A robot joint's slow output must be read by an encoder behind its motor. This hollow part carries the rotation there and shields the wires inside it.

Heights run from the joint's output face toward the encoder.
- Main bearing: Ø23 H7 bore from 11 to 26 mm, opening to Ø32 from 8 to 11
- Output flange: Ø32 bore up to 8, to be centred on the bearing; a grommet fills it up to −2
- Gear cup: Ø23.08 bore, 26 to 32
- Motor shaft around it: Ø26 bore up to 146, then the seal's Ø28 seat up to 150.5, 2,400 rpm. Its Ø22 rubber lip seal runs on this part at 146 to 150 and is fitted from the encoder end, over a fitting sleeve
- Encoder ring: Ø21.5 bore, 156.1 to 161.1, held by two set screws, at 0° and 90°, and removable
- Wires: a bundle 7.7 mm across in a slack coil, twisting ±175°
- Load: seal drag only; grease outside
- 1,000 a year

The seal rubs at π × 0.022 × 40 = 2.8 m/s, which calls for a hardened and ground steel surface, of 45 HRC or more. I turn the part from 42CrMo4, harden and temper it to about 50 HRC, and grind it.

It is 156.1 mm long with an Ø18 bore, which leaves the wires room for their coil. The running length is Ø21.96: about 2 mm of wall, and 2 mm clear of the motor shaft.

The bearing seat is Ø23.04, so it is still about 0.02 tight in the largest H7 bore, less its own tolerance. A 6 mm long collar of Ø31.96 sits half in the bearing and half in the flange, and so centres one on the other.

Toward the encoder the tail drops to Ø21.46. The seal starts there with less stretch, then climbs a ramp of about 15° without folding its lip. Two flats, 0.3 mm deep and 5 mm long, lie under the encoder ring's set screws at 0° and 90°. They clock the ring and keep the screws' burrs below the sliding diameter. On the round tail a burr could jam the ring, which has only 0.04 mm of play to pass it.

The part in CadQuery (millimetres):

```python
"""Large output shaft."""

import cadquery as cq

flange_t = 8
# Strain-wave gear and crossed roller bearing
main_bearing_w = 18
shoulder = 54
gear_flange_t = 14
gear_pilot_h = 4
cup_boss_t = 6
# Hollow output shaft
quill = 22
quill_bore = 18
collar = 32
collar_h = 3
# Motor, its shaft and its bearings
stack = 37
overhang = 5  # of the stack, beyond the rotor's hub and round the front bearing's nose
end_turn = 5
lip_seal = (32, 42, 4)
bearing = (35, 47, 7)
rear_flange_t = 3
# Brake, encoders and board
output_ring_h = 5
long_pillar = 22

BOARD_T = 1.6
BRAKE_FLANGE_T = 2
WAVE_T = 1
BEARING_PRESS = 0.04
SLIP = 0.04
LEAD_IN = 0.5
RING_FLAT = 0.3
NOSE_ROOM = 1
SENSOR = (5, 5, 1.5)
AIR_GAP = 0.5
RING_SCREW_ANGLES = (0, 90)

# Heights at which the joint's parts stand
cup_z = flange_t + main_bearing_w
boss_top = cup_z + cup_boss_t
gear_face = shoulder + gear_flange_t
gear_top = gear_face + gear_pilot_h
seal_z = gear_top + 0.5
washer_z = seal_z + lip_seal[2] + 1
front_z = washer_z + WAVE_T
floor = front_z + bearing[2]
rotor_hub_z = floor + NOSE_ROOM
stack_z = rotor_hub_z - overhang
stack_top = stack_z + stack
can_top = stack_top + end_turn + 2
brake_z = can_top + rear_flange_t
pillar_z = brake_z + BRAKE_FLANGE_T
board_z = pillar_z + long_pillar
board_top = board_z + BOARD_T
output_ring_z = board_top + SENSOR[2] + AIR_GAP
quill_top = output_ring_z + output_ring_h

# Radii of the shaft. Its seat is pressed into the main bearing, and its collar centres the flange.
# The tail is thinner than the seal's track, and a 15 degree ramp leads the lip on.
bore = quill_bore / 2
seat = (quill + 1 + BEARING_PRESS) / 2
pilot = (collar - SLIP) / 2
track = (quill - SLIP) / 2
tail = (quill - 0.5 - SLIP) / 2
low, high = flange_t - collar_h, flange_t + collar_h

profile = [
    (bore, low + 0.4),
    (bore + 0.4, low),
    (pilot - LEAD_IN, low),
    (pilot, low + LEAD_IN),
    (pilot, high - 0.3),
    (pilot - 0.3, high),
    (seat, high),
    (seat, boss_top - 1),
    (track, boss_top + 1),
    (track, board_z - 1),
    (tail, board_z),
    (tail, quill_top - 0.3),
    (tail - 0.3, quill_top),
    (bore + 0.3, quill_top),
    (bore, quill_top - 0.3),
]
shaft = cq.Workplane("XZ").polyline(profile).close().revolve(360, (0, 0), (0, 1))

# Flats under the set screws of the output encoder's ring; half the length of their cuts lies beyond the shaft's end
length = 2 * output_ring_h
flat = (
    cq.Workplane("XY")
    .box(5, quill, length, centered=(False, True, True))
    .translate((tail - RING_FLAT, 0, quill_top))
)
for angle in RING_SCREW_ANGLES:
    shaft = shaft.cut(flat.rotate((0, 0, 0), (0, 0, 1), angle))

result = shaft
```
